A shopping cart's rear castor needs a fork that holds the wheel and swivels freely through 360°. Heights are from the centres of the upper ball row.

- Upper row: 18 balls of 4.76 mm on a 31 mm circle; they press down on the fork.
- Lower row: 12 such balls on a 21 mm circle, 6.0 mm lower; the fork rests on them when it tilts.
- A fixed 11 mm pin passes through the middle.
- Axle: an M8 bolt, 84.3 mm down. It clamps a stack 47 mm long between the fork's legs.
- The wheel is 125 mm in diameter. It must trail the swivel axis by at least 30 mm to follow the cart, and stay within 120 mm of that axis as it swings.
- Load: 430 N upwards at the wheel, when a shopper leans on the laden cart's handle.
- Grit and wash water; 40,000 a year.

At 40,000 a year a pressing pays for its tools, and it can include the ball tracks. I press the fork from 3 mm S355 strip: draw, restrike, pierce, then case harden, so the balls run on hard steel while the core stays tough.

The crown carries both tracks, the upper one on its top and the lower one underneath. As the lower circle is smaller, the two grooves form a single wave in the sheet. Each has a 2.45 mm radius and wraps its balls by at least 25° to both sides, so it also takes the tilt: 430 N at the trail makes 19 Nm.

I set the trail at 44 mm. The wheel then swings within 44 + 62.5 = 106.5 mm.

The legs are 47 mm apart inside, to match the axle's stack, with 8.4 mm holes for the bolt. The front is closed by a rounded skirt that joins the legs. Behind, the crown is trimmed straight across, 21 mm from the swivel axis, and only the legs run on to the axle.

The model, in CadQuery:

```python
"""Rear fork. The origin lies on the swivel's axis, on top of the crown."""

from math import asin, cos, degrees, radians, sin
import cadquery as cq

REAR_WHEEL, FRONT_WHEEL, HEAD_HEIGHT = 125, 100, 32
TRAIL = {REAR_WHEEL: 44, FRONT_WHEEL: 40}
FORK_WIDTH, FORK_T, FORK_R = 53, 3, 7.5
CROWN_BACK = 21  # the crown is trimmed straight across, behind its race
NOTCH_R, SHOULDER, SKIRT, LEG_R, LEG_HOLE, LEG_HOLE_AT = 3, 11, 14, 15, 4, (-4, 20)
COLLAR_T = 6
CROWN_HOLE = 13
BALL, RACE_R, RACE_T, UPPER_ROW, LOWER_ROW = 4.76, 2.45, 2.5, 15.5, 10.5  # 3/16 inch balls in pressed races
FLANK = 25  # each groove wraps its balls by at least this angle to both sides
ROW = BALL + 0.02  # the races are riveted up to the balls; this is room for their zinc
AXLE_HOLE = 8.4


def pressed_step(turn, t):
    """Width and rise of a step whose two bends both have the race's radius."""
    size = 2 * RACE_R + t
    return size * sin(radians(turn)), size * (1 - cos(radians(turn)))


BOSS = degrees(asin((UPPER_ROW - LOWER_ROW) / (2 * RACE_R + FORK_T)))
UPPER_Z = -COLLAR_T - RACE_T + pressed_step(FLANK, RACE_T)[1] - ROW / 2
CROWN_Z = UPPER_Z - ROW / 2 + pressed_step(FLANK, FORK_T)[1]
DROP = {wheel: wheel / 2 + HEAD_HEIGHT + CROWN_Z for wheel in TRAIL}


def crown_line():
    """The ends of the crown's bends, from the axis out, on the sheet's top and on its underside."""
    x, z, heading = LOWER_ROW - pressed_step(FLANK, FORK_T)[0], 0, 0
    bends = [(x, z, heading)]
    for turn in (FLANK, -FLANK - BOSS, BOSS + FLANK, -FLANK):
        radius = RACE_R if turn > 0 else -(RACE_R + FORK_T)
        start, heading = heading, heading + radians(turn)
        x += radius * (sin(heading) - sin(start))
        z += radius * (cos(start) - cos(heading))
        bends.append((x, z, heading))
    top = [(px, pz - z) for px, pz, _ in bends]
    under = [(px + FORK_T * sin(a), pz - z - FORK_T * cos(a)) for px, pz, a in bends]
    return top, under


def pressed_crown(top, under, rim):
    """The round middle of the crown, with its hole and the races' two grooves."""
    section = cq.Workplane("XZ").moveTo(CROWN_HOLE / 2, top[0][1]).lineTo(*top[0])
    for point in top[1:]:
        section = section.tangentArcPoint(point, relative=False)
    section = section.lineTo(rim, 0).lineTo(rim, -FORK_T).lineTo(*under[-1])
    for point in under[-2::-1]:
        section = section.tangentArcPoint(point, relative=False)
    return section.lineTo(CROWN_HOLE / 2, under[0][1]).close().revolve(360, (0, 0, 0), (0, 1, 0))


def fork_shell(length, depth):
    """The fork before trimming: a round nose, straight sides, and the races' two grooves in the crown."""
    r = FORK_WIDTH / 2
    top, under = crown_line()
    flat = top[-1][0] + 0.1
    return (
        cq.Workplane("XY")
        .moveTo(0, r)
        .threePointArc((r, 0), (0, -r))
        .lineTo(-length, -r)
        .lineTo(-length, r)
        .close()
        .extrude(-depth)
        .faces(">Z")
        .edges("not <X")
        .fillet(FORK_R)
        .faces("<X or <Z")
        .shell(-FORK_T)
        .cut(cq.Workplane("XY").cylinder(4 * FORK_T, flat))
        .union(pressed_crown(top, under, flat))
    )


wheel = REAR_WHEEL

r, axle = FORK_WIDTH / 2, (-TRAIL[wheel], -DROP[wheel])
heel, tip, toe = (
    (axle[0] + LEG_R * cos(radians(angle)), axle[1] + LEG_R * sin(radians(angle))) for angle in (168, 270, 332)
)
waist, chin, notch, shoulder = (-6, 0.55 * axle[1]), (r - 4, -SKIRT), (-CROWN_BACK, -SHOULDER), (axle[0], -SHOULDER)

outline = (
    cq.Workplane("XZ", origin=(0, FORK_WIDTH, 0))
    .polyline(
        [
            toe,
            waist,
            chin,
            (FORK_WIDTH, -SKIRT),
            (FORK_WIDTH, SHOULDER),
            (-CROWN_BACK, SHOULDER),
            notch,
            shoulder,
            heel,
        ]
    )
    .threePointArc(tip, toe)
    .close()
    .moveTo(*axle)
    .circle(AXLE_HOLE / 2)
    .moveTo(axle[0] + LEG_HOLE_AT[0], axle[1] + LEG_HOLE_AT[1])
    .circle(LEG_HOLE / 2)
    .extrude(2 * FORK_WIDTH)
)
for (x, z), radius in ((waist, 60), (chin, 4), (notch, NOTCH_R), (shoulder, 3)):
    outline = outline.edges(cq.selectors.NearestToPointSelector((x, 0, z))).fillet(radius)

result = fork_shell(TRAIL[wheel] + r, DROP[wheel] + r).intersect(outline)
```
